The operator of a hand-pumped press works the pump with this bar. It comes off for transport.

All distances are from the pump's pivot, along the bar:
- It slides into a flat oval socket, 31 mm high and 16 mm wide inside, that runs from 22 to 145 mm.
- A loose 5 mm cross pin at 112 mm holds it, passing from top to bottom.
- A soft grip, made for a flat oval of 30 x 15 mm, slides 104 mm over the outer end. The middle of the hand is at about 565 mm.
- The hand pushes down with up to 400 N.
- Damp, greasy workshop; the surface gets scraped each time the bar is fitted.
- 1,500 a year.

Bending is worst at the socket's mouth: 400 N × (565 − 145) mm = 168 Nm. A flat oval tube of 30 x 15 mm with a 2 mm wall, set on edge, has a section modulus of about 840 mm³. It sees 200 MPa, a factor of nearly 1.8 for S355. The same section suits socket and grip, so it runs the full length and needs no forming.

The tube starts at 65 mm, which puts 80 mm of it inside the socket, and ends at 617 mm under the grip. The 5.5 mm pin hole cuts the top and bottom of the section, where it hurts most. At 112 mm the moment has already dropped, so the mouth stays the weakest place.

The tube is sawn to 552 mm, cross-drilled and zinc-plated.

The part in OpenSCAD (millimetres):

```openscad
// Lever.

$fn = 96;
eps = 0.01;

OVAL_WALL = 2;
LEVER_H = 30;
LEVER_W = 15;
LEVER_FROM = 65;
LEVER_TO = 617;
LEVER_PIN_HOLE = 5.5;
LEVER_PIN_Z = 112;

module slot(height, width) {
    hull()
        for (side = [-1, 1])
            translate([side * (height - width) / 2, 0])
                circle(d = width);
}

module oval_tube(height, width, start, end) {
    translate([0, 0, start])
        linear_extrude(height = end - start)
            difference() {
                slot(height, width);
                slot(height - 2 * OVAL_WALL, width - 2 * OVAL_WALL);
            }
}

difference() {
    oval_tube(LEVER_H, LEVER_W, LEVER_FROM, LEVER_TO);
    translate([0, 0, LEVER_PIN_Z])
        rotate([0, 90, 0])
            cylinder(d = LEVER_PIN_HOLE, h = LEVER_H + 2 * eps, center = true);
}
```
